- Outer side of a robot's right thigh: holds the knee drive at the top and a knee bearing below.
- Datum: hip axis in the leg's middle plane; x outward, y forward, z up.
- Knee drive: on the hip axis, body 140 across, entering from outside. Its 164 flange seats at x = 32 with twelve M5 on 152.
- Knee bearing: 37 × 9, at z = -420, inner face at x = 21. A 54 cap turns outside it from x = 32.5.
- Spine: bears at x = 18. Seven M5 screws at (y, z) (11, -96), (44, -96), (11, -190), (37, -190), (11, -280), (29, -280), (17, -360); 6 mm dowels at (27, -96), (24, -190).
- The knee rod moves inside x = 18. Its crank turns within 69.5 mm of the hip axis and reaches x = 22.
- With the knee folded, a 99 mm disc comes to y = -77, z = -328.
- Two M4 cable-clip screws at y = -14, z = -190 and -280.
- Rod force between drive and knee, at the drive's peak of 280 N m: 12 kN with the knee straight, 20 kN with it folded to 140°.
- Five a year.

The drive pushes against the knee with up to 20 kN through this plate, so I mill it from 7075 and cut the drive's bore and the bearing seat in one set-up. That keeps the two axes parallel.

The plate is 10 mm thick, from x = 18 to 28. Round the drive and the knee, bosses bring it to x = 32. At the top this gives the M5 threads 14 mm of metal. At the knee it buries the 9 mm bearing in front of a 3 mm lip, and the boss stays half a millimetre clear of the turning cap.

The rear edge is hollowed to a radius of 100 mm, which clears the folded shank's disc by about 3 mm.

Four pockets 7.5 mm deep leave floors of 2.5 mm. The ribs between them are 14 mm wide and lie where the spine's screws pass. Three slots cut through the floors behind the spine take out more.

The part in build123d (millimetres):

```python
"""Right outer thigh plate."""

import math
from collections import namedtuple
from functools import cache
from build123d import *

X = Vector(1, 0, 0)
Y = Vector(0, 1, 0)
LEAD_IN = 0.5
TIGHT = 0.02  # added to the dowel holes, for a slide fit
SEAT_UNDER = 0.03
CLEAR = {2.5: 2.9, 3: 3.4, 4: 4.5, 5: 5.5, 6: 6.6, 8: 9}
THIGH = 420
Drive = namedtuple("Drive", "name body flange flange_at circle bolts bearing stator rotor pilot out_circle out_screw cover_circle cover dome crown hub_circle hub_hole rated peak speed")
LARGE = Drive("Large", 140, 164, 10, 152, 12, 90, 124, 92, 50, 75, 6, 132, 140, 120, 3, 50, 20, 95, 280, 720)
PLATE_IN, PLATE_OUT, PLATE_BOSS = 18, 28, 32
KNEE_R = 30
KNEE_BEARING = 37
KNEE_LIP = 3
CLIP_Y = -4
CLIP_Z = (-190, -280)
CLIP_TAB = 10
SPINE_SCREWS = [(11, -96), (44, -96), (11, -190), (37, -190), (11, -280), (29, -280), (17, -360)]
GUARD_R = (71, 83)
SPINE_DOWELS = [(27, -96), (24, -190)]
THIGH_POCKETS = [[(-42, -103), (-34, -183), (45, -183), (52, -103)], [(-32, -197), (-24, -273), (37, -273), (44, -197)], [(-22, -287), (-18, -353), (29, -353), (35, -287)]]
THIGH_SLOTS = [((-27, -120), (-21, -166)), ((-18, -214), (-13, -256)), ((-9, -304), (-7, -338))]
KNEE_POCKET = [(-19, -367), (-20, -388), (25, -388), (27, -367)]
THIGH_FLOOR = 2.5
DOWN = (Align.CENTER, Align.CENTER, Align.MAX)


def polar(r, angle):
    return r * math.cos(math.radians(angle)), r * math.sin(math.radians(angle))


def circle(d, count, start=0):
    """Evenly spaced spots on a bolt circle."""
    return [polar(d / 2, start + 360 * k / count) for k in range(count)]


def on_x(x, spots):
    return [(x, u, v) for u, v in spots]


def facing(point, way):
    """A place at the point, with its z along way."""
    way = Vector(way).normalized()
    across = Y if abs(way.X) > 0.99 else X - way * way.X
    return Location(Plane(point, x_dir=across, z_dir=way))


def drill(points, way, d, depth, mode=Mode.SUBTRACT):
    """Round holes (or posts) from the points; way points back at the drill."""
    with Locations(*[facing(p, way) for p in points]):
        Cylinder(d / 2, depth, align=DOWN, mode=mode)


def lead_in(points, way, d):
    """Chamfers the mouths of bores."""
    with Locations(*[facing(p, way) for p in points]):
        Cone(d / 2 - LEAD_IN, d / 2 + LEAD_IN, 2 * LEAD_IN, align=DOWN, mode=Mode.SUBTRACT)


def belt(*wheels):
    """The face inside a belt laid anticlockwise round wheels (u, v, radius); a negative radius is a hollow."""
    runs = []
    for (u, v, r), (s, t, q) in zip(wheels, wheels[1:] + wheels[:1]):
        heading = math.atan2(t - v, s - u) - math.asin((q - r) / math.hypot(s - u, t - v))
        out = Vector(math.sin(heading), -math.cos(heading))
        runs.append((Vector(u, v) + out * r, Vector(s, t) + out * q))
    edges = []
    for (a, b), (c, _) in zip(runs, runs[1:] + runs[:1]):
        edges.append(Edge.make_line(a, b))
        if (c - b).length > 1e-6:
            edges.append(Edge.make_tangent_arc(b, b - a, c))
    return Face(Wire(edges))


def outline(corners, radius=0):
    """A polygon of corners (u, v) or (u, v, radius), rounded."""
    if sum(a[0] * b[1] - a[1] * b[0] for a, b in zip(corners, corners[1:] + corners[:1])) < 0:
        corners = corners[::-1]
    wheels = []
    for before, corner, after in zip(corners[-1:] + corners[:-1], corners, corners[1:] + corners[:1]):
        here, r = Vector(corner[:2]), corner[2] if len(corner) > 2 else radius
        a, b = (Vector(before[:2]) - here).normalized(), (Vector(after[:2]) - here).normalized()
        centre = here + (a + b) * (r / abs(a.cross(b).Z)) if r else here
        wheels.append((centre.X, centre.Y, math.copysign(r, b.cross(a).Z)))
    return belt(*wheels)


def mount_spots(s):
    return circle(s.circle, s.bolts, 180 / s.bolts)


THIGH_OUTLINE = belt((0, 0, GUARD_R[1] + 0.5), (-148, -135, -100), (-124, -335, -100), (0, -THIGH, KNEE_R), (158, -130, -100))  # hollow behind, where the shank folds against it
CLIP_SCREWS = [(CLIP_Y - CLIP_TAB, z) for z in CLIP_Z]
KNEE_SEAT = KNEE_BEARING - SEAT_UNDER


def finish_thigh_plate(side):
    """Knee boss, bearing seat and lightening of the plate on that side of the leg's plane."""
    knee = [(side * PLATE_BOSS, 0, -THIGH)]
    drill(knee, X * side, 2 * KNEE_R - 4, PLATE_BOSS - PLATE_OUT, Mode.ADD)
    drill(knee, X * side, KNEE_SEAT, PLATE_BOSS - PLATE_IN - KNEE_LIP)
    drill(knee, X * side, KNEE_BEARING - 5, PLATE_BOSS - PLATE_IN)
    lead_in(knee, X * side, KNEE_SEAT)
    face = Plane.YZ.offset(side * PLATE_OUT)
    for corners in [*THIGH_POCKETS, KNEE_POCKET]:
        extrude(face * outline(corners, 8), PLATE_OUT - PLATE_IN - THIGH_FLOOR, dir=X * -side, mode=Mode.SUBTRACT)
    for top, bottom in THIGH_SLOTS:
        extrude(face * belt((*top, 7), (*bottom, 7)), PLATE_OUT - PLATE_IN, dir=X * -side, mode=Mode.SUBTRACT)


@cache
def make_right_outer_thigh_plate():
    thick = PLATE_OUT - PLATE_IN
    with BuildPart() as part:
        with BuildSketch(Plane.YZ.offset(PLATE_IN)):
            add(THIGH_OUTLINE)
        extrude(amount=thick)
        finish_thigh_plate(1)
        drill([(PLATE_BOSS, 0, 0)], X, LARGE.flange, PLATE_BOSS - PLATE_OUT, Mode.ADD)
        drill([(PLATE_BOSS, 0, 0)], X, LARGE.body, PLATE_BOSS - PLATE_IN)
        lead_in([(PLATE_BOSS, 0, 0)], X, LARGE.body)
        drill(on_x(PLATE_BOSS, mount_spots(LARGE)), X, 5, PLATE_BOSS - PLATE_IN)
        drill(on_x(PLATE_OUT, SPINE_SCREWS), X, CLEAR[5], thick)
        drill(on_x(PLATE_OUT, SPINE_DOWELS), X, 6 + TIGHT, thick)
        drill(on_x(PLATE_OUT, CLIP_SCREWS), X, 4, thick)
    return part.part


result = make_right_outer_thigh_plate()
```
